A friction hinge on a phone holder has a bolt head showing at one end and a lock nut at the other. Both want covering, with one design for the two ends.

Each end is a round plastic boss, whose flat face is 13.6 mm across inside a rounded edge. In its face is a bore, 11.2 mm across and 2.4 mm deep. Measured down from the face: the bolt's head, 8 mm across, comes up to 1.8 mm. At the other end the nut, 8.1 mm over its corners, has a collar up to 0.4 mm, and the bolt's tip comes up to 0.3 mm.

The cover carries no load but gets handled, and must not fall off in the post. The friction may need resetting, so it has to come off without a tool and go back on. 200,000 a year.

A soft part can hold by its own squeeze and come off again unharmed, so the cap is moulded in TPE.

Its skirt is 11.6 mm across in the 11.2 mm bore. That 0.4 mm is too much for a hard plastic but only a firm push for TPE. The skirt is 2.3 mm deep, just short of the bore's floor, and its last 0.6 mm tapers to lead it in. Inside, it is 9.1 mm across as moulded and about 8.6 mm once the bore has squeezed it, still enough for the bolt's head and the nut's corners, so one cap fits both ends.

The disc is 1 mm thick and flat underneath, because the bolt's tip comes within 0.3 mm of the face. It is 13.4 mm across, so its rim ends just where the boss begins to round off, and a fingernail can get at it there. Its outer edge is rounded by 0.4 mm.

The part in CadQuery (millimetres):

```python
"""Hinge cap. Along z from the face of the arm's boss; its soft skirt presses into the boss, and a fingernail lifts it to set the friction."""

import cadquery as cq

SOFT_GRIP = 0.4
HINGE_BOSS_X = 17.6
HINGE_BORE = 11.2
HINGE_BORE_X = 15.2
HINGE_CAP_D, HINGE_CAP_T = 13.4, 1


def turned(*outline):
    """A body of revolution about z, from points of radius and height."""
    return cq.Workplane("XZ").polyline(outline).close().revolve(360, (0, 0), (0, 1))


cap = cq.Workplane("XY").circle(HINGE_CAP_D / 2).extrude(HINGE_CAP_T).faces(">Z").edges().fillet(0.4)
skirt, depth = (HINGE_BORE + SOFT_GRIP) / 2, HINGE_BOSS_X - HINGE_BORE_X - 0.1
cap = cap.union(
    turned((skirt - 1.25, 0), (skirt, 0), (skirt, 0.6 - depth), (skirt - 0.4, -depth), (skirt - 1.2, -depth))
)

result = cap
```
